Six of these hang under a crop-spraying drone's tubes, and each feeds one spray tip and shuts off its drip. Measured down from the tube's axis, a split clamp offers a 12.3 mm hole from 22 to 40 mm with an M3 screw crossing it at 31; at 69 mm a hose elbow (M6) enters from one side and a valve cap (M10 x 1, with a 10 x 1.5 O-ring) from the other, carrying a soft poppet with a 4.5 mm flat nose and 1.5 mm lift that its spring presses shut with 0.45 N. A standard tip with a 15 mm flange closes the bottom under an M18 x 1.5 nut. The pump gives 3.5 bar, each tip passes 0.36 L/min of farm chemicals, and the valve should open at about 0.9 bar; 600 a year.

The opening pressure sets the seat: 0.45 N over a 2.5 mm hole (4.9 mm²) is 0.9 bar. At 0.36 L/min the liquid passes it at only 1.2 m/s.

At 600 a year I turn the body from acetal bar, which cuts cleanly and stands most sprays, then mill the flats, seat and ports. A 12 mm spigot fits the clamp, and a 3.4 mm cross hole lets the clamp's screw pin it against turning and dropping out. Below it the stem is 18 mm, the size of the tip nut's thread.

Around the valve the stem swells to a 30 mm barrel with flats 25 mm apart, so elbow and cap both seal on flat faces. The inlet and the 9 mm valve chamber meet at a 2 mm wall, which is the seat. A 4 mm bore runs from the chamber straight down to the tip. A 13.6 mm recess holds the O-ring under the cap.

CAD program (FreeCAD, mm):

```python
"""Nozzle body. The liquid enters at -x, lifts the poppet off its seat, and runs down the stem to the tip."""

import FreeCAD as App
import Part
from FreeCAD import Vector

CLEAR = {3: 3.4, 4: 4.5}          # clearance holes
CLAMP_DROP = 40
CLAMP_BOLT_Z = -31
NOZZLE_SPIGOT, NOZZLE_D, BARREL_D, BARREL_FLAT, VALVE_Z, NOZZLE_END = 12, 18, 30, 12.5, -69, -106
SEAT_X = -3
SEAT_D = 2.5
VALVE_THREAD = 10


def rod(d, z0, z1, at=Vector(0, 0, 0), along=Vector(0, 0, 1)):
    """A round feature from z0 to z1, measured from a point along a direction."""
    return Part.makeCylinder(d / 2, abs(z1 - z0), at + along * min(z0, z1), along)


def rims(part, radius, z=None):
    """The circular edges of that radius, at that height."""
    return [e for e in part.Edges if isinstance(e.Curve, Part.Circle)
            and abs(e.Curve.Radius - radius) < 1e-3 and (z is None or abs(e.Curve.Center.z - z) < 1e-3)]


ALONG_X = Vector(1, 0, 0)
ALONG_Y = Vector(0, 1, 0)
SPIGOT_L = 18
SPIGOT_TOP = SPIGOT_L - CLAMP_DROP
BARREL = (VALVE_Z - 11, VALVE_Z + 11)
NOZZLE_THREAD_L, INLET_THREAD, INLET_DEPTH, RING_SEAT, VALVE_RELIEF = 9, 6, 5.5, (13.6, 1.2), 2.6

at = Vector(0, 0, VALVE_Z)
body = rod(NOZZLE_SPIGOT, -CLAMP_DROP, SPIGOT_TOP).multiFuse(
    [rod(NOZZLE_D, NOZZLE_END, -CLAMP_DROP), rod(BARREL_D, *BARREL)]).removeSplitter()
body = body.makeChamfer(3, rims(body, BARREL_D / 2))
body = body.makeChamfer(1, rims(body, NOZZLE_D / 2, NOZZLE_END) + rims(body, NOZZLE_SPIGOT / 2, SPIGOT_TOP))
relief = NOZZLE_END + NOZZLE_THREAD_L
body = body.cut(rod(BARREL_D, relief, relief + 3).cut(rod(NOZZLE_D - 2.4, relief, relief + 3)))
body = body.common(Part.makeBox(2 * BARREL_FLAT, 2 * BARREL_D, -2 * NOZZLE_END,
                                Vector(-BARREL_FLAT, -BARREL_D, NOZZLE_END)))
for tool in [rod(VALVE_THREAD - 1, SEAT_X, BARREL_FLAT, at, ALONG_X),
             rod(VALVE_THREAD, BARREL_FLAT - 9, BARREL_FLAT, at, ALONG_X),
             rod(RING_SEAT[0], BARREL_FLAT - RING_SEAT[1], BARREL_FLAT, at, ALONG_X),
             rod(VALVE_THREAD + 0.6, BARREL_FLAT - VALVE_RELIEF, BARREL_FLAT, at, ALONG_X),
             rod(SEAT_D, -BARREL_FLAT, 0, at, ALONG_X),
             rod(INLET_THREAD, -BARREL_FLAT, INLET_DEPTH - BARREL_FLAT, at, ALONG_X),
             rod(INLET_THREAD - 1, -BARREL_FLAT, SEAT_X - 2, at, ALONG_X),
             rod(4, NOZZLE_END, VALVE_Z),
             rod(CLEAR[3], -BARREL_D, BARREL_D, Vector(0, 0, CLAMP_BOLT_Z), ALONG_Y)]:
    body = body.cut(tool)

result = body.removeSplitter()
Part.show(result)
```
